If the pump of our glass lifter stops, a small reserve tank keeps the suction cups holding. This is its middle section.

The finished tank should hold 0.5 L. Two dished steel ends, 20 mm deep, will be made to your diameter and welded on; reckon 110 cm³ for the pair. A welded hose socket, 16 mm in diameter, enters the side with its axis 20 mm below the shell's upper end. A 12 mm band clamp, adjustable from 70 to 90 mm, straps the tank upright against a flat steel web. The space there, without the socket, is 90 mm wide, 85 mm deep and 180 mm tall.

Inside there may be full vacuum, outside rain and knocks. It must be airtight after welding. We make 400 a year.

The shell has to supply 390 cm³. A round tube of 70 mm with a 1.5 mm wall holds 35.3 cm² × 11 cm = 388 cm³ at 110 mm length. With both ends the tank comes to 0.50 L and stands 150 mm tall, inside the space. The band also passes round the web, so it closes a little above its smallest size.

Pressure hardly matters: full vacuum gives 0.1 MPa × 35 / 1.5 = 2.3 MPa of hoop stress. A thin tube under outside pressure would buckle first, but even a long one of this section stands 2 × 210,000 / 0.91 × (1.5 / 70)³ = 4.5 MPa, 45 times the load. The wall is there for welding and knocks.

Mild steel S235 welds airtight without special care and is painted afterwards. Standard tube needs only a saw cut at each end and one hole. That hole is 16.25 mm, 90 mm above the lower end, so the 16 mm socket drops in with little gap to fill.

CAD program (CadQuery, mm):

```python
"""Tank shell."""

import cadquery as cq

CHANNEL_T = 4
WEB_Y = -CHANNEL_T
TANK_D = 70
TANK_H = 110
TANK_T = 1.5
TANK = (36, WEB_Y - TANK_D / 2, 982)  # place in the lifter of the middle of the shell's lower end, which is drawn here at the origin
TANK_PORT_Z = 1072
TANK_PORT_HOLE = 16.25


def tube(outer, wall, length):
    return cq.Workplane("XY").circle(outer / 2).circle(outer / 2 - wall).extrude(length)


port = (
    cq.Workplane("YZ", origin=(0, 0, TANK_PORT_Z - TANK[2]))
    .circle(TANK_PORT_HOLE / 2)
    .extrude(TANK_D)
)
shell = tube(TANK_D, TANK_T, TANK_H).cut(port)

result = shell
```
